A small lift hangs on a toothed belt, 6 mm wide, that is held in a grooved aluminium block on the carriage. The belt's back stands 0.15 mm proud of the block's face, and this part must press it down so that eight teeth, 2 mm apart, hold a pull of 60 N. The block's face is 18 mm long along the belt and ends 4 mm beyond the belt's middle. On the other side it has two M2.5 threads, 6.5 mm from the belt's middle and 10 mm apart, and a plate stands up 10 mm from that middle. The part comes off when the belt is changed. 600 are needed a year.

Both screws have to stand on one side of the belt, so the piece works as a lever. Its heel ends 3 mm behind the screws, 0.5 mm short of the plate, and the belt lies 6.5 mm before them. Until it beds down, 3 / 9.5, or about a third, of the screws' pull reaches the belt. That is plenty to squeeze it by 0.15 mm, and then the teeth carry the load, at 60 / 8 = 7.5 N each.

A flat plate of 18 x 13.5 mm covers all eight teeth and ends flush with the block. In stainless steel 2 mm is stiff enough to press on the belt's whole width, where aluminium would bend three times as much. It needs no plating.

The outline, with 1 mm corners, and the two 2.9 mm holes are laser-cut and the edges tumbled, so that they don't nick the belt.

CAD program (build123d, mm):

```python
"""Lift jaw. Its origin is midway between the screws, on the face under their heads; x runs across the belt, whose middle is at x = 6.5, y along it, and z toward the block."""

from build123d import *

needle_y = 48
lift_belt_y = 75
clamp_h = 18
clamp_screw_pitch = 10
jaw_screw_y = 20.5
jaw_t = 2
clearance = {2: 2.4, 2.5: 2.9, 3: 3.4, 4: 4.5}


def level(z):
    """A level plane: sketched in x and y, facing up."""
    return Plane.XY.offset(z)


def outline(plane, *corners, inset=0):
    """A sketch through corners (u, v) or (u, v, radius), moved inward by inset."""
    with BuildSketch(plane) as sketch:
        with BuildLine():
            Polyline(*[c[:2] for c in corners], close=True)
        make_face()
        for c in corners:
            if len(c) == 3:
                fillet(sketch.vertices().sort_by_distance((c[0], c[1], 0))[0], c[2])
        if inset:
            offset(amount=-inset, kind=Kind.INTERSECTION)
    return sketch.sketch


def window(plane, u0, u1, v0, v1, r=None):
    return outline(plane, *[(u, v, r) if r else (u, v) for u, v in ((u0, v0), (u1, v0), (u1, v1), (u0, v1))])


clamp_back = lift_belt_y - needle_y + 4
u = (-3, clamp_back - jaw_screw_y)
v = (-clamp_h / 2, clamp_h / 2)
thickness = jaw_t
d = clearance[2.5]
holes = [(0, v * clamp_screw_pitch / 2) for v in (-1, 1)]

with BuildPart() as piece:
    extrude(window(level(0), *u, *v, 1), thickness)
    with Locations(*holes):
        Hole(d / 2)

result = piece.part
```
